- Upright shaft that drives a scroll pump's orbiting plate on a circle of 5 mm radius: 3500 rpm, day and night, three years between services.
- Datum: shaft axis and main bearing's lower face; z up, in mm.
- Main roller bearing: bore 40, z 0 to 18. Its inner ring is pressed on from below.
- Lower plain bush: bore 35, z −63 to −33. The shaft is lowered through it.
- Rotor: bore 32, z −172 to −67, shrunk on last, from below.
- Drive bush in the plate: bore 30, z 29 to 59, 5 off axis. Its flange takes the shaft's upward push.
- Counterweight: bore 48 with a flat 22.1 from the axis, on the drive bush's side; z 19 to 28.5, put on from above, heavy side opposite the drive bush.
- Oil: an intake tube with a 9.57 spigot, 14 long, below the rotor. Pressure drives oil up to both bushes.
- Load: 2.9 kN at the drive bush.
- 2,000 a year.

Assembly sets the order of diameters. From the 48 mm collar down they shrink to 40, 35 and 32, so ring and bush pass the seats below their own.

The crank pin is 30 mm thick. Beside its undercut 26 mm of length bear, so the oil film carries 2,900 / (30 × 26) = 3.7 MPa. Bending is mild: 2.9 kN × 17 mm on 2.4 cm³ gives about 21 MPa. Wear matters more than strength, so I take 16MnCr5, turned from bar, case hardened and ground where it runs.

The pin lies within the collar's outline, which lets the counterweight pass over it. A flat on the collar sets the weight opposite the pin. The collar's upper face is ground too, as the drive bush's flange runs on it.

A 7 mm bore brings oil up from the intake tube. A 3 mm cross hole feeds the middle of the lower bush. The rest leaves at the top and runs down a shallow flat on the pin.

The part in OpenSCAD (millimetres):

```openscad
// Crankshaft. Heights count from the bottom of the pump's shell: the main bearing's lower face, the brief's z = 0, lies at 280.
// Pin, journals and the collar's face are case hardened and ground.
// The shell's pressure drives oil up the bore to both bushes.

$fn = 96;
eps = 0.01;

STACK_Z = [108, 213];
ROTOR_SEAT = 32;
JOURNAL_D = 35;
MAIN_D = 40;
COLLAR_D = 48;
COLLAR_FLAT = 22;
PIN_D = 30;
PIN_FLAT = 19.5;
SHAFT_FOOT = 100;
OIL_WAY = 7;
FEED_HOLE = 3;
PICKUP_Z = [18, 115];
PICKUP_SEAT = 9.5;
UNDERCUT = 1;  // off the diameter
SEAT_UNDERCUT = [2, 1];  // width and tool
PIN_UNDERCUT = [3.5, 3];
BEARING_Z = 280;
BEARING_W = 18;
HUB_Z = STACK_Z[1] + 4;
BOSS_Z = 309;
BUSH_L = 30;
ORBIT = 5;
DRIVEN = 0.05;
RUNNING = 0.05;

COLLAR_Z = [BEARING_Z + BEARING_W, BOSS_Z - 0.5];
SHAFT_TOP = BOSS_Z + BUSH_L;
FEED_Z = HUB_Z + BUSH_L / 2;

// Lands: diameter, start, end
ROTOR_LAND = [ROTOR_SEAT + DRIVEN, SHAFT_FOOT + 4, STACK_Z[1]];
LOWER_LAND = [JOURNAL_D - RUNNING, HUB_Z - 2, HUB_Z + BUSH_L + 2];
MAIN_LAND = [MAIN_D + 0.015, BEARING_Z, COLLAR_Z[0]];
COLLAR_LAND = [COLLAR_D + DRIVEN, COLLAR_Z[0], COLLAR_Z[1]];
PIN_LAND = [PIN_D - RUNNING, COLLAR_Z[1], SHAFT_TOP];

waist = JOURNAL_D - 1;

// From the foot to the collar
shaft_outline = [
    [0, SHAFT_FOOT],
    [ROTOR_SEAT - 2, SHAFT_FOOT],
    [ROTOR_LAND[0], ROTOR_LAND[1]],
    [ROTOR_LAND[0], ROTOR_LAND[2]],
    [waist, ROTOR_LAND[2]],
    [LOWER_LAND[0], LOWER_LAND[1]],
    [LOWER_LAND[0], LOWER_LAND[2]],
    [waist, LOWER_LAND[2] + 2],
    [waist, MAIN_LAND[1] - 8],
    [MAIN_D - 1, MAIN_LAND[1] - 2],
    [MAIN_LAND[0], MAIN_LAND[1]],
    [MAIN_LAND[0], MAIN_LAND[2]],
    [COLLAR_LAND[0], COLLAR_LAND[1]],
    [COLLAR_LAND[0], COLLAR_LAND[2]],
    [0, COLLAR_LAND[2]]
];

// Revolves corners (diameter, z) about z, less the grooves given as children.
module turned(profile) {
    rotate_extrude()
        difference() {
            polygon([for (p = profile) [p[0] / 2, p[1]]]);
            children();
        }
}

// Profile of a groove with the tool's round corners.
module undercut(land, start, size) {
    r = size[1] / 2;
    hull()
        for (z = [start + r, start + size[0] - r])
            translate([(land[0] - UNDERCUT) / 2 + r, z])
                circle(r);
}

// Removes everything beyond x = flat, from z0 to z1.
module flat_cut(flat, z0, z1) {
    translate([flat, -COLLAR_D, z0 - eps])
        cube([COLLAR_D - flat, 2 * COLLAR_D, z1 - z0 + 2 * eps]);
}

module pin() {
    difference() {
        translate([ORBIT, 0, 0])
            turned([
                [0, PIN_LAND[1] - eps],
                [PIN_LAND[0], PIN_LAND[1] - eps],
                [PIN_LAND[0], SHAFT_TOP - 1],
                [PIN_LAND[0] - 2, SHAFT_TOP],
                [0, SHAFT_TOP]
            ])
                undercut(PIN_LAND, PIN_LAND[1], PIN_UNDERCUT);
        // the pin's flat carries oil down its bush
        flat_cut(PIN_FLAT, PIN_LAND[1] - eps, PIN_LAND[2]);
    }
}

module body() {
    difference() {
        turned(shaft_outline)
            for (land = [ROTOR_LAND, MAIN_LAND])
                undercut(land, land[2] - SEAT_UNDERCUT[0], SEAT_UNDERCUT);
        flat_cut(COLLAR_FLAT, COLLAR_LAND[1], COLLAR_LAND[2]);
    }
}

module shaft() {
    difference() {
        union() {
            body();
            pin();
        }
        translate([0, 0, SHAFT_FOOT - eps])
            cylinder(d = OIL_WAY, h = SHAFT_TOP - SHAFT_FOOT + 2 * eps);
        translate([0, 0, SHAFT_FOOT - eps])
            cylinder(d = PICKUP_SEAT, h = PICKUP_Z[1] - SHAFT_FOOT + eps);
        translate([0, 0, FEED_Z])
            rotate([0, 90, 0])
                cylinder(d = FEED_HOLE, h = JOURNAL_D);
    }
}

shaft();
```
